This side plate joins a robot arm's shoulder gearbox to its upper arm. Two, one on each side, 35 mm apart; so two a year.

Datum is the shoulder's axis, with x forward and y up. A flanged bush, 28 mm outside, carries the shaft. The worm's housing is located by 6 mm sleeves at (2, −61), (−14, −61) and (25, −37.5). The arm is a 35 mm square tube, centred at y = −10 and running aft from x = −46. Two bolts in 8 mm fitted sleeves hold it at x = −100 and −160. An angle sensor takes M3 screws at (±16, 16).

A thin guard strip, bent to a 42 mm radius, rests on the plate's rim round the gear and needs M3 threads at −18 and 80 degrees. A rubber stop with an M3 stud stands on the upper edge at x = −66.

Peak torque is 70 N m, and the worm then pushes with 1,870 N. Weight counts.

Spread over fitted sleeves, the forces are small enough for plastic. The tube's bolts are 60 mm apart, so 70 N m gives 1,170 N at each, or 580 N a cheek: 12 MPa on an 8 mm hole in 6 mm plate. The worm's thrust, shared evenly by six sleeves, would be about 9 MPa at theirs. But it acts 37.5 mm below the shaft's axis, 15.7 mm above the middle of each cheek's three, and that twist brings the foremost to 580 N, or 16 MPa. Polycarbonate yields at about 60 MPa. So I rout both cheeks from 6 mm polycarbonate and ream the sleeve holes and the bush seat.

Round the gear the rim follows the guard's 42 mm radius, so that the strip lies on it and shuts the grease in. From there the upper edge slopes down toward the rear and ends 14 mm behind the last bolt. Below, the plate reaches round the worm's housing.

The threads for guard and rubber stop go into the edge. The stop is 16 mm across and overhangs the plate by 5 mm, but the turret's side plate stands only 4 mm outside this one: over the last 27 degrees or so of the arm's swing forward, a stop left round would rub on it by 1 mm. So once the stop is screwed tight, I pare 2 mm off its outer side, and it passes with 1 mm to spare. Both cheeks have every hole, so one piece serves left and right. On the cheek without the sensor, the two 3.4 mm holes at (±16, 16) take no screws and would let grease out, so I fill them flush with neutral-cure silicone and let it cure before the gear goes in.

The part in CadQuery (millimetres):

```python
"""Shoulder cheek."""

import math
import cadquery as cq

CORNER = 3.5  # default corner radius; this plate sets its own
PITCH = {3: 0.5, 4: 0.7, 5: 0.8, 6: 1.0}
CLEAR = {3: 3.4, 4: 4.5, 5: 5.5, 6: 6.6}
JOINT_BUSH = (25, 28, 7.5, 35, 1.5)
BARREL_SCREWS = [(2, -61), (-14, -61), (25, -37.5)]
DOWEL_D = 6
POT_SCREWS = [(-16, 16), (16, 16)]
GUARD_R = 42
GUARD_SCREW_ANGLES = (-18, 80)
ARM_TUBE = 35
ARM_TUBE_Z = -10
CHEEK_T = 6
SHOULDER_BOLTS = (-100, -160)
BUFFER_AT = -66
TUBE_SLEEVE_D = 8  # fitted through cheeks and tube, round those bolts
Z = cq.Vector(0, 0, 1)


def on(origin, z):
    """A place at origin whose z points along z."""
    return cq.Plane(origin=origin, normal=z)


def polar(radius, angle):
    return (radius * math.cos(math.radians(angle)), radius * math.sin(math.radians(angle)))


def outline(corners, radius=CORNER):
    """A closed outline through corners (x, y) or (x, y, radius), rounded."""
    points = [cq.Vector(*c[:2]) for c in corners]
    arcs = []
    for k, (corner, p) in enumerate(zip(corners, points)):
        r = corner[2] if len(corner) > 2 else radius
        a, b = (points[k - 1] - p).normalized(), (points[(k + 1) % len(points)] - p).normalized()
        half = a.getAngle(b) / 2
        reach = r / math.tan(half)
        arcs.append((p + a * reach, p + (a + b).normalized() * (r / math.sin(half) - r), p + b * reach))
    end = arcs[0][0]
    profile = cq.Workplane("XY").moveTo(end.x, end.y)
    for start, middle, finish in arcs:
        if (start - end).Length > 1e-6:
            profile = profile.lineTo(start.x, start.y)
        profile = profile.threePointArc(middle, finish)
        end = finish
    return profile.close()


def bores(body, d, depth, places):
    for place in places:
        body = body.cut(cq.Workplane(place).circle(d / 2).extrude(-depth))
    return body


def tapped(body, size, depth, places):
    """Blind threads, drilled three pitches deeper."""
    body = bores(body, size, depth, places)
    return bores(body, size - PITCH[size], depth + 3 * PITCH[size], places)


def guard_screws(z):
    return [on((*polar(GUARD_R, angle), z), (*polar(1, angle), 0)) for angle in GUARD_SCREW_ANGLES]


def gearbox_cheek(corners, bolts, studs=()):
    """Round about the gear, where the guard lies on its edge; the corners lead on from there to the rear end of the worm's housing."""
    r = GUARD_R
    cheek = (
        outline([*corners, (8, -67, 20), (33, -55, 6), (33, (33 * math.cos(math.radians(32)) - r) / math.sin(math.radians(32))), (r, -r * math.tan(math.radians(16)), r), (r, r, r)], 5)
        .pushPoints([(0, 0)]).circle(JOINT_BUSH[1] / 2)
        .pushPoints(BARREL_SCREWS).circle(DOWEL_D / 2)
        .pushPoints(bolts).circle(TUBE_SLEEVE_D / 2)
        .pushPoints(POT_SCREWS).circle(CLEAR[3] / 2)  # filled with silicone on the cheek without the sensor
        .extrude(CHEEK_T)
    )
    return tapped(cheek, 3, 8, [*guard_screws(CHEEK_T / 2), *studs])


CHEEK_BACK = [(-50, GUARD_R), (SHOULDER_BOLTS[-1] - 14, 22)]  # a shoulder cheek's sloping upper edge


def buffer_seat():
    a, b = (cq.Vector(*p) for p in CHEEK_BACK)
    return on(a + (b - a) * ((BUFFER_AT - a.x) / (b.x - a.x)) + Z * (CHEEK_T / 2), (b - a).cross(Z))


(rear, top), low = CHEEK_BACK[1], ARM_TUBE_Z - ARM_TUBE / 2

result = gearbox_cheek([(*CHEEK_BACK[0], 40), (rear, top), (rear, low), (-70, low, 20), (-30, -67)], [(x, ARM_TUBE_Z) for x in SHOULDER_BOLTS], [buffer_seat()])
```
